- The fixed pin on which the rear eye of a robot arm's counterbalance cylinder rocks.
- Datum: the machined face of a boss on an iron casting. The boss has a blind bore of 50 mm, 80 deep; the pin is held at this end only.
- The eye's roller bearing, 40 × 68 × 38, is centred 48 mm out from the face. Its inner ring must not turn or creep.
- A 48 mm washer with a 13.5 mm hole will keep the bearing on from outside.
- Load: 19 to 36 kN, square to the pin, rising and falling with each swing of the arm.
- Greased bearing, otherwise open to coolant splash.
- Quantity: 300 a year.

This is a cantilever, so the section at the boss decides. There the moment is 36 kN × 48 mm = 1,730 N m, and a 48 mm diameter gives 160 MPa. At the bearing's shoulder the lever is 19 mm and the 40 mm journal sees about 110 MPa. The load repeats with every swing, so I choose quenched and tempered 42CrMo4.

The shank is 50.08 mm, a press fit over the full 80 mm. That length keeps the edge pressure in the iron near 70 MPa. The pin bottoms in its bore, which puts the bearing's shoulder 29 mm from the boss.

The journal is ground to 40.02, tight in the inner ring, and ends flush with the bearing at 67. An M12 thread, 24 deep, takes the washer's screw. The pin is turned from bar, ground on both fits and blackened.

The model, in CadQuery:

```python
"""Pivot pin."""

import cadquery as cq

PRESS = 0.02
PITCH = {3: 0.5, 4: 0.7, 5: 0.8, 6: 1, 8: 1.25, 10: 1.5, 12: 1.75, 14: 2, 16: 2, 18: 2.5, 20: 2.5, 24: 3}
PIVOT_FACE = -202
ROD_PLANE = -250


def tight(d):
    """The radius of a seat that is tight in a bearing's inner ring."""
    return (d + (0.011 if d <= 18 else 0.014 if d <= 30 else PRESS)) / 2


EYE_BEARING_BORE, EYE_BEARING_W = 40, 38
EYE_SEAT = PIVOT_FACE - ROD_PLANE - EYE_BEARING_W / 2  # from the boss's machined face
PIVOT_END = EYE_SEAT + EYE_BEARING_W

pin = (
    cq.Workplane("XY", origin=(0, 0, -80))
    .circle(25.04)
    .extrude(80)
    .faces(">Z")
    .workplane()
    .circle(24)
    .extrude(EYE_SEAT)
    .faces(">Z")
    .workplane()
    .circle(tight(EYE_BEARING_BORE))
    .extrude(EYE_BEARING_W)
    .faces("<Z or >Z")
    .edges()
    .chamfer(1)
)

thread, thread_depth = 12, 24
pitch = PITCH[thread]
r = round(thread - pitch, 1) / 2
depth = thread_depth + 3 * pitch

tapped_hole = (
    cq.Workplane("XZ", origin=(0, 0, PIVOT_END))
    .polyline([
        (0, -depth - 0.6 * r),
        (r, -depth),
        (r, -thread_depth),
        (thread / 2, -thread_depth),
        (thread / 2, 0),
        (0, 0),
    ])
    .close()
    .revolve(360, (0, 0, 0), (0, 1, 0))
)

result = pin.cut(tapped_hole)
```
